- Joins chassis, carrying frame and control box of a site robot, and cools a power supply.
- Datum: x from the middle, y from the box's front, z from the chassis plates' tops.
- Chassis plates: x = ±110 to ±122, with M5 threads at x = ±116, y = 26, 141 and 256.
- Frame straps below: x = ±150 to ±190, y = 30 to 210, with M5 threads at x = ±170, y = 40, 90, 150 and 200. An earth screw, M5, at (-157, 65).
- Lifting: 720 N upward a side, at x = ±320.
- Box above: 380 x 300, M5 screws at (±132, 18), (±175, 269), (-14, 58) and (-14, 203).
- The box's floor is open round the supply, x = -163 to -29, y = 30 to 276. A sealing tape 6 wide, stuck on this plate round that opening, keeps water out.
- Supply: base 115 x 240 centred on (-89, 153), M4 screws at x = -137 and -41, y = 39 and 267; sheds 20 W.
- Cable sockets hang from the box within x = -14 to 100, y = 230 to 282.
- 150 a year.

Lifting sets the thickness. The hands pull 198 mm outside the chassis plate: 720 N x 198 mm = 143 N m, bent into the strip beside the strap, 180 long. In 5 mm aluminium 6061 that is 190 MPa, against a yield of about 275. At 4 mm it would be near 300 and stay bent.

Aluminium also spreads the supply's heat. With 20 W leaving only by the underside, about 0.107 m² at 8 W/m²K, the plate warms by some 23 K.

The supply must lie flat on it, and two of the chassis screws fall right under its base. So all chassis and strap screws are countersunk flush. The box's and supply's screws get threads in the plate itself, so both are fitted from above without nuts.

The seal round the supply has a weak spot. The chassis screw at (-116, 26) lies under the 6 mm tape, and its countersink, 11.2 wide, reaches past both edges: left open, it would let water creep round the head into the box. The four screws of the left strap leave the tape only 1.4 mm of flat plate. So once their screws are tight, these five countersinks are filled flush with polyurethane sealant, the sockets in the heads too, and it cures before the tape is laid. Silicone won't do, as the tape's glue doesn't hold on it. Whoever takes the plate off later has to pick the sockets clean first.

The outline matches the box, 380 x 300, with one opening of 120 x 59 for the sockets and their plugs. It is laser-cut, and the edges are broken on the mill.

The model, in FreeCAD:

```python
"""Deck. The brief's datum lies at y = 142, z = 211 here."""

import FreeCAD as App
import Part
from FreeCAD import Vector

INNER_X, INNER_T = 110, 12
DECK_Z = 211
DECK_T = 5
STRAP_X = 170
BOX_HALF = 190
BOX_Y = (142, 442)
DECK_TOP = DECK_Z + DECK_T
SOCKET_WAY = ((-17, 103), (368, 427))
SUPPLY_AT, SUPPLY_SIZE, SUPPLY_EAR = (-89, 295), (115, 240, 41), (12, 3)
BOND_AT = (-157, 207)
BOTH = (1, -1)
CLEARANCE = {3: 3.4, 4: 4.5, 5: 5.5, 6: 6.6, 8: 9}
SUNK_HEAD = 2.24  # ISO 10642 head, in thread diameters


def plain(points, d):
    return [Part.makeCylinder(d / 2, DECK_T, Vector(x, y, DECK_Z)) for x, y in points]


def clear(points, size):
    return plain(points, CLEARANCE[size])


def sunk(points, size):
    bore, head = CLEARANCE[size] / 2, SUNK_HEAD * size / 2
    sink = head - bore
    cutters = []
    for x, y in points:
        shank = Part.makeCylinder(bore, DECK_T - sink, Vector(x, y, DECK_Z))
        cone = Part.makeCone(bore, head, sink, Vector(x, y, DECK_TOP - sink))
        cutters.append(shank.fuse(cone))
    return cutters


def tapped(points, size):
    return plain(points, size)


def row_of(count, pitch, middle=0):
    return [middle + (k - (count - 1) / 2) * pitch for k in range(count)]


def rounded_rectangle(us, vs, radius):
    """A rounded rectangle through the deck's thickness."""
    box = Part.makeBox(us[1] - us[0], vs[1] - vs[0], DECK_T, Vector(us[0], vs[0], DECK_Z))
    corners = [e for e in box.Edges if e.BoundBox.ZLength > DECK_T / 2]
    return box.makeFillet(radius, corners)


INNER_MID = INNER_X + INNER_T / 2
# At assembly the countersinks at (-116, 168) and of the left strap are filled flush with sealant, under and beside the supply's tape.
DECK_FEET = [(s * INNER_MID, y) for s in BOTH for y in row_of(3, 115, 283)]
DECK_STRAPS = [(s * STRAP_X, y) for s in BOTH for y in (182, 232, 292, 342)]
BOX_FEET = [*((s * x, y) for s in BOTH for x, y in ((132, 160), (175, 411))), *((-14, y) for y in (200, 345))]
SUPPLY_SCREWS = [(SUPPLY_AT[0] + x, SUPPLY_AT[1] + y) for x in (-48, 48) for y in row_of(2, SUPPLY_SIZE[1] - SUPPLY_EAR[0])]
DECK_HOLES = [
    *sunk(DECK_FEET, 5),
    *sunk(DECK_STRAPS, 5),
    *clear([BOND_AT], 5),
    *tapped(BOX_FEET, 5),
    *tapped(SUPPLY_SCREWS, 4),
]

part = rounded_rectangle((-BOX_HALF, BOX_HALF), BOX_Y, 4)
part = part.cut(rounded_rectangle(*SOCKET_WAY, 8))
part = part.cut(DECK_HOLES)

result = part
Part.show(result)
```
